- Closes the battery bay in the nose of a toy quadcopter; opened and shut by a finger, without tools.
- Datum: ground under the centre, z up, nose −y, mm.
- Lower shell: opening 34 wide in a supplied curved skin, its inner mouth 21 wide. Hinge pins of 1.5 at y −21.6, z 14.3, centred on x ±12.6, each between cheeks. The door may drop 0.9 on them before it swings.
- A spring in the bay floor, at x 0, y −20, z 15, pushes the door up with 0.7 N, and with 2.2 N at full drop.
- Upper shell: its rim lies just above the door at z 23.5, 1 thick, with its inner face at y −21.7 in the middle.
- Cell: 20 wide, front end at y −18.3. In a fall it pushes forward with 11 N.
- Fresh water and grit; 100,000 a year.

The cell's push must not work the latch, so I separate the two directions: the cell pushes forward, the finger pushes down. A square barb, 10 mm wide, stands 0.7 mm up behind the upper rim. The 0.9 mm drop frees it with 0.2 mm to spare. A ramp behind it lets the door be pushed shut.

A buffer stops 0.4 mm short of the cell and meets it 6 mm above the pins. The barb, 9.5 mm above them, takes 11 x 6 / 9.5 = 7 N, about 1 MPa on its face.

Two forks, open downward, straddle the pins, so a forward push cannot unhook them. Their 1.2 mm throats snap over the 1.5 mm pins, and their slots allow the drop. An 8 mm wide tab gives the finger its hold.

ABS suits the snap and the knocks. The piece is moulded and drawn to the front, with a slide from each side for the fork's eye.

The model, in build123d:

```python
"""Battery door."""

import functools
import math
from build123d import *

SPACING = 90  # motor to motor
POD = SPACING / math.sqrt(2)  # centre to a motor
ARMS = (45, 135, 225, 315)  # rear left, rear right, front right, front left
SEAM = 23.5  # height at which the shells meet
WALL = 1.0
DRAFT = 1.0
WAIST = 22.7  # centre to the rim between two arms
WAIST_REACH = 5.2  # how flat the rim runs there
APEX_X = 8.3  # the ridges cross left of the centre
RIM = ((32, 8.2), (54, 5.2), (64.6, 7.5), (72.6, 0))
DOME = ((27.5, 32.7, 0.46, 0.66, 0.24, 0.94), (54, 28.4, 0, 0.6, 0.38, 0.97), (POD, 27.3, 0, 0.65, 0.25, 1), (POD, 27.3, 0, 0.65, 0.25, 1))
KEEL = ((28, 14.6, 0, 0.73, 0.26, 1), (54, 18.8, 0, 0.6, 0.4, 1), (POD, 19.5, 0, 0.65, 0.25, 1), (POD, 19.5, 0, 0.65, 0.25, 1))
DOME_TOP = (APEX_X, 36.5, 0.07, 0.68, 0.58)
KEEL_TOP = (0, 14.3, 0.005, 0.9, 0.8)
RIB = 0.95
BELLY_Z, BELLY_W, BELLY_FRONT, BELLY_REAR, BELLY_R = 13, 32, -20.5, 21, 4
FLOOR = BELLY_Z + WALL
CELL_L = 38
CELL_REAR = 19.7
CELL_PLAY = 0.4
CELL_FRONT = CELL_REAR - CELL_L
BAY_W = 21
DOOR_W, DOOR_GAP, WING_Y, MOUTH_Y = 34, 0.15, -22.4, -18
HINGE_Y = -21.6
HINGE_Z = 14.3
PIN_D = 1.5
HOOK_X = 12.6
HOOK_W = 1.8
HOOK_R = 1.85
CHEEK_R = 1.5
CHEEK_OUT = 14.8
HOOK_THROAT, HOOK_PLAY = 1.2, 0.1
TONGUE_X, TONGUE_SLIT, TONGUE_H = 7.4, 1.0, 2.6
TAB_W, TAB_T, TAB_Z, TAB_TIP = 8, 1.6, 20.9, -28.5
BARB_W, BARB_H, BARB_PLAY, BARB_REAR, DOOR_DROP = 10, 0.7, 0.15, -19.3, 0.9  # the tongue's square barb
DOOR_SILL, SILL_T = FLOOR + DOOR_DROP + 0.05, 1.2
BUFFER_W, BUFFER_Z = 6, (19.7, 20.9)  # bears on the cell's potted head
UP = Vector(0, 0, 1)
ON_FLOOR = (Align.CENTER, Align.CENTER, Align.MIN)
HANGING = (Align.CENTER, Align.CENTER, Align.MAX)


def on_arm(angle, along, across=0.0, z=0.0):
    return Vector(along, across, z).rotate(Axis.Z, angle)


def wedge(*levels):
    """A tapered block through rectangles (z, x0, x1, y0, y1)."""
    rings = [[(x0, y0, z), (x1, y0, z), (x1, y1, z), (x0, y1, z)] for z, x0, x1, y0, y1 in levels]
    sides = [[a[k - 1], a[k], b[k], b[k - 1]] for a, b in zip(rings, rings[1:]) for k in range(4)]
    return Solid(Shell([Face(Wire.make_polygon(corners)) for corners in (rings[0], *sides, rings[-1])])).fix()


def rib(x0, x1, y0, y1, root, top):
    """A rib of these sizes at its top, with 0.6 degrees of draft."""
    grow = abs(top - root) * math.tan(math.radians(0.6))
    return wedge((root, x0 - grow, x1 + grow, y0 - grow, y1 + grow), (top, x0, x1, y0, y1))


def half_arm(side, inset, angle, hand):
    """Control nets of the four patches of skin on one side of an arm, from the waist to the tip of the pod."""
    rows, (top_x, top_z, fall, upright, crown) = (DOME, DOME_TOP) if side > 0 else (KEEL, KEEL_TOP)
    along, across = on_arm(angle, 1), on_arm(angle, 0, hand)
    top = Vector(top_x, 0, top_z - side * inset)

    def flank(rim, crest, share):
        rise = share * (crest.Z - SEAM)
        return rim + UP * rise + Vector(crest.X - rim.X, crest.Y - rim.Y).normalized() * abs(rise) * 0.05

    def crest_start(arm):
        way = (on_arm(arm, rows[0][0]) + Vector(top_x * (rows[0][2] - 1), 0)) / 3
        return way - UP * side * fall * way.length

    sections = []
    for (u, v), (crest_u, crest_z, skew, steep, inward, high) in zip(RIM, rows):
        rim = (along * u + across * (v - inset * 1.03) if v else along * (u - inset)) + UP * SEAM
        crest = along * crest_u + Vector(top_x * skew, 0, crest_z - side * inset * 1.04)
        shoulder = rim + (crest - rim) * inward + UP * (crest.Z - SEAM) * (high - inward)
        sections.append([rim, flank(rim, crest, steep), shoulder, crest])
    root, neck, bulge, tip = sections

    # The waist is shared with the next arm, and the skin runs through it without a crease
    ours, theirs = crest_start(angle), crest_start(angle + 90 * hand)
    rim, onward = (along + across).normalized() * (WAIST - inset) + UP * SEAM, (along - across).normalized() * WAIST_REACH
    share = (ours + theirs).length / 2 / (crown * math.hypot(rim.X - top.X, rim.Y))
    waist = [rim, flank(rim, Vector(0, 0, top.Z), upright), top + (ours + theirs) / 2 / share, top]
    leave = [onward, onward - (waist[1] - waist[0]) * share / 3, (onward + (ours - theirs) / 2) / 2 - (waist[2] - waist[1]) * share * 2 / 3, ours]

    steps = (21, RIM[1][0] - RIM[0][0], RIM[2][0] - RIM[1][0])
    columns = []
    for w, go, r, n, b, t in zip(waist, leave, root, neck, bulge, tip):
        before, after = (r - w).dot(across) / steps[0], (n - r).dot(across) / steps[1]
        at_root, at_neck = (n - w) / (steps[0] + steps[1]), (b - r) / (steps[1] + steps[2])
        at_root += across * ((2 * before * after / (before + after) if before * after > 1e-9 else 0) - at_root.dot(across))
        at_neck -= across * at_neck.dot(across)
        at_bulge, at_tip = along * (t - b).dot(along) * 0.55, across * b.dot(across) * 0.55
        columns.append([w, w + go, r - at_root * steps[0] / 3, r, r + at_root * steps[1] / 3, n - at_neck * steps[1] / 3,
                        n, n + at_neck * steps[2] / 3, b - at_bulge, b, b + at_bulge, t + at_tip, t])
    grid = [list(row) for row in zip(*columns)]
    return [grid[k:k + 4] for k in range(0, 12, 3)]


@functools.cache
def hull(side, inset=0.0):
    """The X-shaped body above (1) or below (-1) the seam, inset from its skin."""
    nets = [net for angle in ARMS for hand in (1, -1) for net in half_arm(side, inset, angle, hand)]
    rim = Wire([Edge.make_bezier(*(row[0] for row in net)) for net in nets])
    return Solid(Shell([Face(rim), *(Face.make_bezier_surface(net) for net in nets)])).fix()


def belly(inset=0.0, top=21.0):
    """The flat-bottomed tray that carries the battery."""
    with BuildPart() as tray:
        with BuildSketch(Plane.XY.offset(BELLY_Z + inset)):
            with Locations((0, (BELLY_FRONT + BELLY_REAR) / 2)):
                RectangleRounded(BELLY_W - 2 * inset, BELLY_REAR - BELLY_FRONT - 2 * inset, BELLY_R - inset)
        extrude(amount=top - BELLY_Z - inset, taper=-DRAFT)
    return tray.part


def doorway(gap=0.0, sill=FLOOR):
    """What the door takes of the lower shell: its two wings and the mouth of the bay."""
    wings = Solid.make_box(DOOR_W - 2 * gap, 12, SEAM - BELLY_Z + 1, Plane((-DOOR_W / 2 + gap, WING_Y - gap - 12, BELLY_Z - 1)))
    mouth = Solid.make_box(BAY_W - 2 * gap, 8, SEAM - sill, Plane((-BAY_W / 2 + gap, MOUTH_Y - 8, sill)))
    return wings + mouth


def hook_eye():
    """The slot in which a hinge pin rides, with a throat below that snaps over it; x is the aircraft's y, y is up, from the pin."""
    with BuildSketch() as eye:
        with Locations((0, (DOOR_DROP + HOOK_PLAY / 2) / 2)):
            SlotCenterToCenter(DOOR_DROP + 1.5 * HOOK_PLAY, PIN_D + 2 * HOOK_PLAY, rotation=90)
        half = HOOK_THROAT / 2
        Polygon((-half, 0), (-half, -0.9), (-half - 0.7, -2.1), (half + 0.7, -2.1), (half, -0.9), (half, 0), align=None)
    return eye.sketch


def door_hook():
    """A fork that straddles the hinge pin, so that no push from the cell can pull it off."""
    with BuildPart() as part:
        with BuildSketch(Plane.YZ.offset(HOOK_X - HOOK_W / 2)):
            with Locations((HINGE_Y, HINGE_Z - CHEEK_R)):
                RectangleRounded(2 * HOOK_R, CHEEK_R + DOOR_DROP + HOOK_R + 0.3, 0.6, align=(Align.CENTER, Align.MIN))
            with Locations((HINGE_Y, HINGE_Z)):
                add(hook_eye(), mode=Mode.SUBTRACT)
        extrude(amount=HOOK_W)
    return part.part


def barb():
    """Stands square behind the upper shell's rim, and has a ramp behind, by which the door shuts with a push."""
    under = SEAM - 1.5
    with BuildPart() as part:
        with BuildSketch(Plane.YZ):
            Polygon((-WAIST - 1, under - 0.05), (BARB_REAR, under), (BARB_REAR, under + RIB), (WALL - WAIST + 0.6, SEAM + BARB_H), (-WAIST - 1, SEAM + BARB_H + 0.02), align=None)
        extrude(amount=BARB_W / 2, both=True)
        behind_rim = extrude(hull(1, WALL + BARB_PLAY).faces().filter_by(Plane.XY)[0], 2 * BARB_H, UP, mode=Mode.PRIVATE)
        add(hull(-1, WALL / 2) + behind_rim, mode=Mode.INTERSECT)
    return part.part


@functools.cache
def make_door():
    with BuildPart() as door:
        add(hull(-1))
        add(belly())
        with BuildSketch(Plane.XY.offset(TAB_Z - TAB_T / 2)):  # finger tab
            with Locations((0, TAB_TIP + TAB_W / 2 + 1)):
                SlotOverall(TAB_W + 2, TAB_W, rotation=90)
        tab = extrude(amount=TAB_T, mode=Mode.PRIVATE)
        add(tab.fillet(0.5, tab.edges().filter_by(Plane.XY)))
        with Locations(Location((0, -WAIST + 0.6, TAB_Z + 0.5), (90, 0, 0))):  # the boss that backs it
            Cone(1.8, 1.2, 3.4, align=ON_FLOOR)
        add(hull(-1, WALL), mode=Mode.SUBTRACT)
        add(belly(SILL_T, SEAM + 1), mode=Mode.SUBTRACT)
        add(doorway(DOOR_GAP, DOOR_SILL), mode=Mode.INTERSECT)
        room = CHEEK_OUT - BAY_W / 2 + 0.4  # for the cheeks, as the door drops and swings
        with BuildSketch(Plane.YZ.offset(BAY_W / 2 - DOOR_GAP), Plane.YZ.offset(DOOR_GAP - BAY_W / 2 - room)):
            with Locations((HINGE_Y, HINGE_Z + DOOR_DROP / 2)):
                SlotCenterToCenter(DOOR_DROP, 2 * CHEEK_R + 0.4, rotation=90)
        extrude(amount=room, mode=Mode.SUBTRACT)
        add([door_hook(), Pos(X=-2 * HOOK_X) * door_hook()])
        with Locations((TONGUE_X, -WAIST, SEAM), (-TONGUE_X, -WAIST, SEAM)):
            Box(TONGUE_SLIT, 6, TONGUE_H, align=HANGING, mode=Mode.SUBTRACT)
        add(barb())
        buffer = Rot(X=-90) * rib(-BUFFER_W / 2, BUFFER_W / 2, -BUFFER_Z[1], -BUFFER_Z[0], -WAIST - 1, CELL_FRONT - CELL_PLAY)
        add(buffer & hull(-1, WALL / 2))
    return door.part


result = make_door()
```
